An aileron servo lies flat inside a drone's left wing and is fitted from below. Design the frame that holds it. The datum is the servo's output axis, where the arm's plane crosses it.

The lower skin has an opening from 45 mm inboard to 8 outboard, and from 33 ahead to 19 behind. Inside the wing, the lower skin is about 10 mm below the axis and a sheet of rigid foam about 10 mm above it; you may bond to both. The foam on the lower skin is cut back 2.7 mm from the opening.

The servo's two lugs are 21 mm inboard of the arm, 27 mm ahead and 13 mm behind, with their upper faces 1 mm above the axis. They take 2.2 mm tapping screws from below, which reach 4.5 mm past the lugs. The servo's body lies between them, from 22 mm ahead to 8 behind, and reaches 5 mm above the axis. The servo's plug leaves inboard, 7 mm ahead of the axis and level with it. Peak torque is 0.8 N m on a 20 mm arm. 150 a year.

The pushrod pulls with 0.8/0.02 = 40 N, and the lugs are 40 mm apart, so each screw sees about 20 N of pull. That is little, and the shape has to follow two curved faces, so I sinter the frame in PA12.

It is a rectangular ring with 2 mm walls, just outside the 53 x 52 mm opening. That fits the gap in the lower foam with 0.7 mm to spare. Top and bottom follow the wing's section, so the ring bonds to the skin below and the foam above and closes the hole's edge.

Two posts grow from the front and rear walls, and their undersides are the servo's seats, 1 mm above the axis. Each has a 1.75 mm pilot, 5.4 mm deep, so the screw never bottoms. An 18 x 7 mm opening in the inboard wall passes the plug.

The part in build123d (millimetres):

```python
"""Left servo frame. The origin is on the aileron's hinge, 55 mm aft of the servo's axis and level with it; x points outboard, y aft, z up."""

import math
from collections import namedtuple
from functools import cache
from build123d import *

BOND = 0.15
WING_WALL = 0.5
EDGE = 0.6  # half the thickness of a trailing edge
WING_ROOT, WING_TIP = 135, 1150  # root stubs and winglets are bonded on
ROOT_LEAD, TIP_LEAD, TRAIL = 364, 448, 632
WING_THICK = 0.125
WING_CAMBER = 0.025
Core = namedtuple("Core", "cell inner outer upper lower")  # rigid PVC foam, E 170 MPa, left out along spars and ribs: from x to x, thicknesses
CORES = {"inner nose": Core(0, 147, 403, 2, 2), "inner box": Core(1, 157, 379, 3, 2), "inner aft": Core(2, 147, 403, 2, 2),
         "outer nose": Core(0, 423, 1137, 2, 2), "outer box": Core(1, 428, 1137, 3, 2), "outer aft": Core(2, 423, 762, 2, 2)}
LINK = 55
SERVO_BAY = (-45, 8, -LINK - 33, -LINK + 19)
SERVO_LUGS = ((-21, -27), (-21, 13))
Y = Vector(0, 1, 0)
Z = Vector(0, 0, 1)
CUT, KEEP = Mode.SUBTRACT, Mode.INTERSECT
Foil = namedtuple("Foil", "x lead trail thick camber", defaults=(0,))


def mix(a, b, t):
    return a + (b - a) * t


def peg(at, along, d, length):
    return Solid.make_cylinder(d / 2, length, Plane(at, z_dir=along))


def brick(x0, x1, y0, y1, z0, z1):
    return Solid.make_box(x1 - x0, y1 - y0, z1 - z0, Plane((x0, y0, z0)))


def bore(at, along, d, depth, lead_in=0.0):
    add(peg(at, along, d, depth), mode=CUT)
    if lead_in:
        add(Solid.make_cone(d / 2 + lead_in, d / 2, lead_in, Plane(at, z_dir=along)), mode=CUT)


def wing_at(x):
    t = (x - WING_ROOT) / (WING_TIP - WING_ROOT)
    return Foil(x, mix(ROOT_LEAD, TIP_LEAD, t), TRAIL, WING_THICK, WING_CAMBER)


def foil_point(foil, f, side, inset=0.0):
    """The point at the fraction f of a NACA four-digit section: upper side 1, lower -1, camber line 0."""
    chord = foil.trail - foil.lead

    def height(g):
        half = 5 * foil.thick * (0.2969 * math.sqrt(g) - 0.126 * g - 0.3516 * g ** 2 + 0.2843 * g ** 3 - 0.1036 * g ** 4)
        return chord * foil.camber * (1 - ((g - 0.4) / (0.4 if g < 0.4 else 0.6)) ** 2) + side * (chord * half + EDGE * g)
    inward = Vector(0, side * (height(f + 1e-6) - height(f)), -side * chord * 1e-6).normalized() if f and side else Y
    return Vector(foil.x, foil.lead + f * chord, height(f)) + inward * inset


def foil_side(foil, side, inset=0.0, front=0.0, back=1.0):
    return [foil_point(foil, mix(math.sqrt(front), math.sqrt(back), k / 14) ** 2, side, inset) for k in range(15)]


def foil_loop(foil, inset=0.0, back=1.0):
    return foil_side(foil, 1, inset, 0, back)[::-1] + foil_side(foil, -1, inset, 0, back)[1:]


def curve(points):
    return Edge.make_spline(points, parameters=list(range(len(points))))


def closed(points):
    return Wire([curve(points), Edge.make_line(points[-1], points[0])])


def between(upper, lower):
    return Wire([curve(upper), Edge.make_line(upper[-1], lower[-1]), curve(lower[::-1]), Edge.make_line(lower[0], upper[0])])


def foil_wire(foil, inset=0.0, front=0.0, back=1.0):
    return between(*(foil_side(foil, side, inset, front, back) for side in (1, -1))) if front else closed(foil_loop(foil, inset, back))


def panel(at, x0, x1, inset=0.0, front=0.0, back=1.0):
    """A stretch of wing or tail between two fractions of the chord."""
    return Solid.make_loft([foil_wire(at(x), inset, front, back) for x in (x0, x1)], ruled=True)


Surface = namedtuple("Surface", "at hinge horn inner outer")  # section, hinge as a fraction of the chord, station of the horn, ends along the hinge
AILERON = Surface(wing_at, 0.76, 800, -28, 348)


def hinge(surface):
    """Origin on the hinge at the horn; x outboard along the hinge, y aft."""
    a, b = (foil_point(surface.at(surface.horn + step), surface.hinge, 0) for step in (0, 100))
    return Plane(a, b - a, (b - a).cross(Z.cross(b - a))).location


def round_servo(surface, inset):
    return hinge(surface).inverse() * panel(surface.at, surface.horn - 70, surface.horn + 60, inset, 0, 0.8)


def servo_frame(surface, inset, foam=0.0):
    x0, x1, y0, y1 = SERVO_BAY
    with BuildPart() as frame:
        add(brick(x0 - 2, x1 + 2, y0 - 2, y1 + 2, -20, 20))
        add(brick(*SERVO_BAY, -20, 20), mode=CUT)
        for x, y in SERVO_LUGS:
            add(brick(x - 5, x + 5, y - LINK - (6 if y < 0 else 4.8), y - LINK + (4.8 if y < 0 else 6), 1, 20))
            bore((x, y - LINK, 1), Z, 1.75, 5.4)
        add(round_servo(surface, inset), mode=KEEP)
        if foam:
            add(Pos(0, 0, -foam) * round_servo(surface, inset), mode=KEEP)
        add(brick(x0 - 3, x0, -LINK - 16, -LINK + 2, -3.5, 3.5), mode=CUT)  # the servo's plug comes through here
    return frame.part


@cache
def make_left_servo_frame():
    return servo_frame(AILERON, WING_WALL + BOND, CORES["outer box"].upper)


result = make_left_servo_frame()
```
